Design the upright web that joins a generator's round barrel to its flat foot. The foot rests on two rubber mounts.

- Datum: the barrel's axis, which is horizontal. The barrel is 544 mm outside.
- The foot plate's top lies 278 mm below the axis. The plate is 660 mm long across the set and 130 mm wide.
- An M16 bolt with a 30 mm washer enters each mount from above, 280 mm to each side of the axis and midway across the plate's width. A socket must reach it.
- Two webs share the load, centred 50 mm before and behind the bolts.
- Each mount carries an estimated 470 kg.
- Barrel and foot plate are of mild steel. The set stands in a ventilated enclosure outdoors.
- Quantity: 1,000 a year, two in each generator.

The web takes the barrel's weight out to mounts that stand wider than the barrel itself. It is a flat profile, so I laser cut it from 10 mm S235 and weld it to barrel and foot.

- **Hollow of radius 272:** it fits the barrel for 57° to each side of the bottom, which gives a weld about 540 long.
- **Foot 640 wide:** this reaches past the bolts at 280 and leaves 10 of the plate at each end for the weld.
- **Flanks at 60°:** the web is still 69 high in line with the mounts.
- **Height 130:** one web takes 2.3 kN at each end. Where it leaves the barrel, 52 inboard of the mount, that bends it by 120 N m, or about 4 MPa.
- **Middle:** only 6 remains under the barrel. That strip keeps both halves in one piece, so they are cut and set together.

Between the two webs 90 stays free for the socket.

CAD program (CadQuery, mm):

```python
"""Stator cradle."""

import math

import cadquery as cq

MEMBER_TOP = 690
AXIS_Z = 1030
MOUNT_H = 50
FOOT_DROP = AXIS_Z - MEMBER_TOP - MOUNT_H
SHELL_ID = 532
SHELL_T = 6
SHELL_OD = SHELL_ID + 2 * SHELL_T
SOLE, CRADLE_T, CRADLE_RISE = (660, 130, 12), 10, 130

foot = SOLE[2] - FOOT_DROP
half_base = (SOLE[0] - 20) / 2
half_top = half_base - CRADLE_RISE / math.tan(math.radians(60))

shell = cq.Workplane("XY").circle(SHELL_OD / 2).extrude(CRADLE_T)

result = (
    cq.Workplane("XY")
    .polyline([
        (-half_base, foot),
        (half_base, foot),
        (half_top, foot + CRADLE_RISE),
        (-half_top, foot + CRADLE_RISE),
    ])
    .close()
    .extrude(CRADLE_T)
    .cut(shell)
)
```
